The underside of a steering servo needs a cover that also supports its circuit board; X and Y run from the case's middle, Z from the cover's underside. At Z 4.3 it meets a 41×20 mm case with 1.4 mm end walls and corner posts of 2 mm radius round 2 mm screws at X ±18.1, Y ±7.6, whose 3.0×0.6 mm heads bear at Z 1.9. The 0.8 mm board must be pressed up against that case at Z 4.3, spans X −0.5 to 17 and 17.7 mm across, is notched round the +X posts and, to a radius of 9.5 mm, round the motor, which leaves a horn on each side, and must stay off that 17 mm motor at X −7.4, which reaches down to Z 1.0, while at the +X end a lead's rubber flange hides the outside above Z 3.7 for 6.8 mm; hand assembly must not allow it on backwards, and 10,000 are made a year.

A shallow tray with pegs, ledges and stops suits one moulding in PA6-GF30 that opens straight along Z.

- The floor is 0.8 mm, which leaves 0.2 under the motor. The side walls are 1.0 mm.
- Four ledges end 0.3 below the board. A 0.6 mm pip on each stands 0.12 too high, 0.42 in all, and crushes, which holds the board tight. 0.8 mm boards vary by 10%, and with pips only 0.05 too high one of 0.72 would lie 0.03 loose; these crush by 0.04 to 0.20 and hold every board. On ledges only 0.15 below, a board of 0.88 would have to squash them to 0.07.
- Two stops at X −0.55 keep the board from sliding to the motor. With the cover turned round they would strike the board's underside, so it cannot seat backwards.
- Four 1.7 mm pegs, 1.2 high, stand in the corners between end walls and screw posts with 0.15 of play, and line up the seam.
- The screw heads sink into 3.3 mm wells, with 2.4 mm of nylon above them to take the clamp load.
- The gate sits at the rim under the lead's flange, which hides its scar.

The part in FreeCAD (millimetres):

```python
"""Bottom cover."""

import math

import FreeCAD as App
import Part
from FreeCAD import Vector

LENGTH = 41.0
WIDTH = 20.0
CORNER_R = 1.8
LOWER_SEAM = 4.3
SEAM_BREAK = 0.15
DRAFT = 1.0
EDGE_R = 0.3
STEP_DEPTH, STEP_R = 1.25, 2.1  # the stepped corners of the bottom cover
WALL = 1.0
FLOOR = 0.8
SLEEVE_WALL = 1.4
BAY_R = 0.8
FIT = 0.05  # play between the stops and the board
LEAD_IN = 0.3
SCREW_X, SCREW_Y, SCREW_BOSS_R = 18.1, 7.6, 2.0
SCREW_SEAT = 1.9
SCREW_CLEAR = 2.2
SCREW_WELL_D = 3.3
PEG_D, PEG_HIGH, PEG_PLAY = 1.7, 1.2, 0.15
PEG_X = LENGTH / 2 - SLEEVE_WALL - PEG_PLAY - PEG_D / 2
PEG_Y = SCREW_Y - SCREW_BOSS_R - PEG_PLAY - PEG_D / 2
BOARD_THICK = 0.8
BOARD_GAP = 0.3  # from the ledges up to a 0.8 board, so that the pips have height to crush
BOARD_HORN = -0.5
BOARD_Z = LOWER_SEAM - BOARD_THICK
BOARD_RIB_X, BOARD_STOP, BOARD_STOP_Y = 1.5, 1.0, 7.0
PIP_D, PIP_CRUSH = 0.6, 0.12  # four pips hold the board up against the middle case, even one of 0.72


def outline(arcs, z, spline_side=False):
    """A closed wire, symmetric about X and Y, from the arcs (x, y, radius, start, end) of its first quarter.

    With spline_side, the straight side at +Y is a spline.
    """
    quarter = []
    for x, y, radius, start, end in arcs:
        for angle in (start, (start + end) / 2, end):
            a = math.radians(angle)
            quarter.append((x + radius * math.cos(a), y + radius * math.sin(a)))
    half = quarter + [(-x, y) for x, y in reversed(quarter)]
    points = [Vector(x, y, z) for x, y in half + [(-x, -y) for x, y in half]]
    edges = []
    for i in range(0, len(points), 3):
        edges.append(Part.Arc(points[i], points[i + 1], points[i + 2]).toShape())
        ends = [points[i + 2], points[(i + 3) % len(points)]]
        if spline_side and i + 3 == len(quarter):
            side = Part.BSplineCurve()
            side.buildFromPoles(ends, False, 1)
        else:
            side = Part.LineSegment(*ends)
        edges.append(side.toShape())
    return Part.Wire(edges)


def rounded_rectangle(length, width, radius, z=0):
    return outline([(length / 2 - radius, width / 2 - radius, radius, 0, 90)], z)


def grid(shape, x, y):
    """Four copies of a shape, at +-x and +-y."""
    return [shape.translated(Vector(i * x, j * y, 0)) for i in (-1, 1) for j in (-1, 1)]


def corner_fields(radius, height):
    """The four corners, each rounded about its screw."""
    side = WIDTH / 2
    field = Part.Face(rounded_rectangle(side, side, radius)).extrude(Vector(0, 0, height))
    return grid(field, SCREW_X - radius + side / 2, SCREW_Y - radius + side / 2)


def inside(wall, boss_r, corner_r, z):
    """The room within a wall, between the four screw bosses."""
    return outline([
        (LENGTH / 2 - wall - corner_r, SCREW_Y - boss_r - corner_r, corner_r, 0, 90),
        (SCREW_X, SCREW_Y, boss_r, 270, 180),
        (SCREW_X - boss_r - corner_r, WIDTH / 2 - wall - corner_r, corner_r, 0, 90),
    ], z, spline_side=True)


inset = LOWER_SEAM * math.tan(math.radians(DRAFT))
cover = Part.makeLoft([
    rounded_rectangle(LENGTH - 2 * inset, WIDTH - 2 * inset, CORNER_R - inset),
    rounded_rectangle(LENGTH, WIDTH, CORNER_R, LOWER_SEAM),
], True, True)
cover = cover.makeChamfer(SEAM_BREAK, [e for e in cover.Edges if e.CenterOfMass.z > LOWER_SEAM - 0.01])
cover = cover.cut(corner_fields(STEP_R, STEP_DEPTH))

# Tray, with ledges under the board's corners
inset = (LOWER_SEAM - FLOOR) * math.tan(math.radians(DRAFT))
tray = Part.makeLoft([
    inside(WALL + inset, SCREW_BOSS_R + inset, BAY_R - inset, FLOOR),
    inside(WALL, SCREW_BOSS_R, BAY_R, LOWER_SEAM),
], True, True)
tray = tray.cut(corner_fields(STEP_R + FLOOR, BOARD_Z - BOARD_GAP))
ribs = [
    Part.makeBox(FLOOR, 4 * WALL, BOARD_Z - BOARD_GAP, Vector(BOARD_RIB_X - FLOOR / 2, y - 2 * WALL, 0))
    for y in (WIDTH / 2, -WIDTH / 2)
]
tray = tray.cut(ribs)
pad = Part.Face(rounded_rectangle(4 * WALL, 4 * WALL, BAY_R)).extrude(Vector(0, 0, LOWER_SEAM))
tray = tray.cut(grid(pad, PEG_X + WALL, PEG_Y + WALL)).removeSplitter()
tray = tray.makeFillet(EDGE_R, [e for e in tray.Edges if e.CenterOfMass.z < FLOOR + 0.01])
cover = cover.cut(tray)

# Pegs that find the corners of the middle case
peg = Part.makeCylinder(PEG_D / 2, PEG_HIGH, Vector(0, 0, LOWER_SEAM))
peg = peg.makeChamfer(LEAD_IN, [e for e in peg.Edges if e.CenterOfMass.z > LOWER_SEAM + PEG_HIGH - 0.01])
cover = cover.fuse(grid(peg, PEG_X, PEG_Y)).removeSplitter()

# Stops for the board's horns, which also keep the cover from seating wrong way round
stop_width = WIDTH / 2 - WALL / 2 - BOARD_STOP_Y
stop = Part.makeBox(BOARD_STOP, stop_width, LOWER_SEAM - FLOOR, Vector(-BOARD_STOP, -stop_width / 2, 0))
stop = stop.makeChamfer(LEAD_IN, [
    e for e in stop.Edges
    if e.CenterOfMass.x > -0.01 and e.CenterOfMass.z > LOWER_SEAM - FLOOR - 0.01
])
stop_y = (WIDTH / 2 - WALL / 2 + BOARD_STOP_Y) / 2
cover = cover.fuse([stop.translated(Vector(BOARD_HORN - FIT, y, FLOOR)) for y in (-stop_y, stop_y)]).removeSplitter()

# Crush pips on the four ledges
pips = [
    Part.makeCylinder(PIP_D / 2, BOARD_GAP + PIP_CRUSH, Vector(x, side * y, BOARD_Z - BOARD_GAP))
    for x, y in ((BOARD_RIB_X, WIDTH / 2 - 1.6 * WALL), (SCREW_X - STEP_R - FLOOR / 2, SCREW_Y))
    for side in (1, -1)
]
cover = cover.fuse(pips).removeSplitter()

# Wells for the screw heads
cover = cover.cut(grid(Part.makeCylinder(SCREW_WELL_D / 2, SCREW_SEAT), SCREW_X, SCREW_Y))
cover = cover.cut(grid(Part.makeCylinder(SCREW_CLEAR / 2, LOWER_SEAM), SCREW_X, SCREW_Y))

result = cover.removeSplitter()
Part.show(result)
```
